This is the outer wall of the connector box behind a robot's base, 276 mm wide between two flat end plates and open to the front, where a welded frame leaves only a 250 × 120 mm opening, starting 12 mm above the mouth's lower edge. From the middle of that edge (sideways, up), the rear wall carries a cable socket at 64, 116 mm (112 × 35 mm opening, M4 screws on 130 × 32 mm), a battery case at −98, 72 mm (56 mm square, 56 mm deep, M4 screws 70 mm apart upright), a circuit board at −36, 68 mm on posts 50 × 66 mm apart, and an M12 air fitting at −50, 130 mm. The hanging cable pulls with 30 N at 150 mm, in grit and splashes; 400 a year.

Roof, rear wall and floor are one strip of 2 mm mild steel with three bends, so the only seams are at the end plates and the frame, where they can be welded tight. Laser and press brake need no tooling of their own at 400 a year.

The battery case sets the depth: it reaches 56 mm in, and the shell is 59 mm deep.

The cable's 30 N × 150 mm = 4.5 N m pulls each upper socket screw with about 70 N, which the sheet takes. The trouble is reaching the nuts, as the frame covers some of the screw positions. The four holes are therefore 5.4 mm, for clinch nuts that are pressed in before the box is closed. The outer pair stands 9 mm from the sheet's edge.

The other cut-outs follow their parts with a little play: 57 mm square for the battery case and 12.5 mm for the air fitting. The board's posts are pressed into 4.2 mm holes.

The part in build123d (millimetres):

```python
"""Box shell. x runs forward, y sideways and z up from the foot of the robot's base, on its turning axis; the middle of the mouth's lower edge is at (-179, 0, 6)."""

import math
from collections import namedtuple
from build123d import *

LEAD = 0.5
CLEAR = {3: 3.4, 4: 4.5, 5: 5.5, 6: 6.6, 8: 9, 10: 11, 12: 13.5, 16: 18}
RAMP, RAMP_ANGLE = 1.2, 30  # lead-in of a bore that an O-ring enters; this part has none
FOAM_SET = 2
CENTRE = ((0, 0),)


def corners(w, h, about=(0, 0)):
    return [(about[0] + i * w / 2, about[1] + j * h / 2) for i, j in ((1, 1), (-1, 1), (-1, -1), (1, -1))]


def face(way, x=0, y=0, z=0):
    """A face that looks along way. Its own axes are x y on +z, x z on -y, y z on +x; the opposite faces flip the second."""
    normal = [(1 if way[0] == "+" else -1) * (way[1] == a) for a in "xyz"]
    return Plane((x, y, z), (0, 1, 0) if way[1] == "x" else (1, 0, 0), tuple(normal))


BASE_REAR = -172
BOX_W, BOX_T, BOX_PLATE_T, BOX_REAR = 276, 2, 3, -238
FRAME_X = BASE_REAR - BOX_PLATE_T - FOAM_SET - BOX_T
BOX_PATH = [(FRAME_X - 0.4, 149), (BOX_REAR + 1, 174, 2), (BOX_REAR + 1, 28, 2), (-212, 7, 2), (FRAME_X, 7)]
CLINCH_HOLE = 5.4  # for a self-clinching nut M4
SOCKET_AT, BATTERY_AT, BOARD_AT, AIR_INLET_AT = (64, 122), (-98, 78), (-36, 74), (-50, 136)
SOCKET_SCREWS, SOCKET_CUT_OUT, BATTERY_SCREWS = corners(130, 32), (112, 35), [(0, 35), (0, -35)]  # the socket is a size 24B bulkhead housing
BOARD_SCREWS = corners(50, 66)


def bends_of(points, closed=False):
    """For each corner (u, v, radius): where its arc starts, its centre, where it ends, and the angle turned to the left."""
    out, spots = [], [Vector(p[0], p[1]) for p in points]
    for k, p in enumerate(points):
        if len(p) < 3 or not closed and k in (0, len(points) - 1):
            out.append((spots[k], None, spots[k], 0))
            continue
        a, b = (spots[k] - spots[k - 1]).normalized(), (spots[(k + 1) % len(spots)] - spots[k]).normalized()
        turn = math.atan2(a.cross(b).Z, a.dot(b))
        back = p[2] * math.tan(abs(turn) / 2)
        out.append((spots[k] - a * back, spots[k] - a * back + Vector(-a.Y, a.X) * math.copysign(p[2], turn), spots[k] + b * back, turn))
    return out


def filled(edges):
    area = Face(Wire(edges))
    return Sketch([area if area.normal_at().Z > 0 else -area])


def outline(points):
    """A sketch through corners (u, v), rounded where they are (u, v, radius)."""
    stops, edges = bends_of(points, closed=True), []
    for k, (start, centre, end, angle) in enumerate(stops):
        if angle:
            edges.append(Edge.make_three_point_arc(start, centre + (start + end - centre * 2).normalized() * points[k][2], end))
        edges.append(Edge.make_line(end, stops[(k + 1) % len(stops)][0]))
    return filled(edges)


def beside(path, t, side):
    """The left (1) or right (-1) face of a sheet whose middle runs through corners (u, v, inside radius)."""
    ways = [(Vector(*b[:2]) - Vector(*a[:2])).normalized() for a, b in zip(path, path[1:])]
    out = []
    for p, a, b in zip(path, [ways[0], *ways], [*ways, ways[-1]]):
        q = Vector(*p[:2]) + Vector(-a.Y - b.Y, a.X + b.X) * (side * t / 2 / (1 + a.dot(b)))
        out.append((q.X, q.Y, p[2] + t * (a.cross(b).Z * side < 0)) if len(p) > 2 else (q.X, q.Y))
    return out


def strip(path, t):
    return outline(beside(path, t, -1) + beside(path, t, 1)[::-1])


def prism(plane, sketch, amount, mode=Mode.ADD, taper=0):
    return extrude(plane * sketch, amount, dir=plane.z_dir, taper=taper, mode=mode)


def spun(plane, points, mode=Mode.ADD):
    """Revolves corners (radius, height) about the plane's normal."""
    return revolve(plane * (Plane.XZ * outline(points)), Axis(plane.origin, plane.z_dir), mode=mode)


Cut = namedtuple("Cut", "kind name face spots d depth shape over pitch", defaults=(None, 0, 0))


def drilled(name, on, d, depth, spots=CENTRE):
    return Cut("drill", name, on, spots, d, depth)


def pilot_hole(cut):
    """The diameter and full depth of the drill that makes or starts a hole."""
    if cut.kind == "tap":
        return round(cut.d - cut.pitch + 0.001, 1), cut.depth + 3 * cut.pitch
    return (cut.d - 0.2, cut.depth + 2) if cut.kind == "ream" else (cut.d, cut.depth)


def cutter(cut):
    r, low = cut.d / 2, -cut.depth
    with BuildPart() as tool:
        if cut.shape:
            prism(Plane.XY.offset(low), cut.shape, cut.depth + cut.over)
        elif cut.kind == "recess":
            spun(Plane.XY, [(0, cut.over), (r, cut.over), (r, low), (0, low)])
        elif cut.kind == "sink":
            spun(Plane.XY, [(0, 0), (r, 0), (0, low)])
        elif cut.kind in ("seat", "lead"):
            spun(Plane.XY, [(0, 0), (r + LEAD, 0), (r, -LEAD), (r, low), (0, low)])
        elif cut.kind in ("ring seat", "ramp"):
            spun(Plane.XY, [(0, 0), (r + RAMP, 0), (r, -RAMP / math.tan(math.radians(RAMP_ANGLE))), (r, low), (0, low)])
        elif cut.kind == "spigot":
            spun(Plane.XY, [(r - LEAD, 0), (cut.over / 2, 0), (cut.over / 2, low), (r, low), (r, -LEAD)])
        else:
            d, deep = pilot_hole(cut)
            step = [] if cut.kind == "drill" else [(r, low), (d / 2, low)]
            spun(Plane.XY, [(0, 0), (r, 0), *step, (d / 2, -deep), (0, -deep - d / 2 * math.tan(math.radians(20)))])
    return tool.part


def machine(cuts):
    add([cut.face * Pos(*spot) * tool for cut, tool in zip(cuts, map(cutter, cuts)) for spot in cut.spots], mode=Mode.SUBTRACT)


BOX_SHELL_CUTS = [drilled("socket nuts", face("-x", BOX_REAR, *SOCKET_AT), CLINCH_HOLE, 3, SOCKET_SCREWS), drilled("battery case screws", face("-x", BOX_REAR, *BATTERY_AT), CLEAR[4], 3, BATTERY_SCREWS),
                  drilled("standoffs", face("-x", BOX_REAR, *BOARD_AT), 4.2, 3, BOARD_SCREWS)]

with BuildPart() as part:
    prism(face("-y", y=BOX_W / 2), strip(BOX_PATH, BOX_T), BOX_W)
    with BuildSketch(face("+x", BOX_REAR - 1)):
        with Locations(SOCKET_AT):
            RectangleRounded(*SOCKET_CUT_OUT, 2)
        with Locations(BATTERY_AT):
            RectangleRounded(57, 57, 8)
        with Locations(AIR_INLET_AT):
            Circle(6.25)
    extrude(amount=BOX_T + 2, mode=Mode.SUBTRACT)
    machine(BOX_SHELL_CUTS)

result = part.part
```
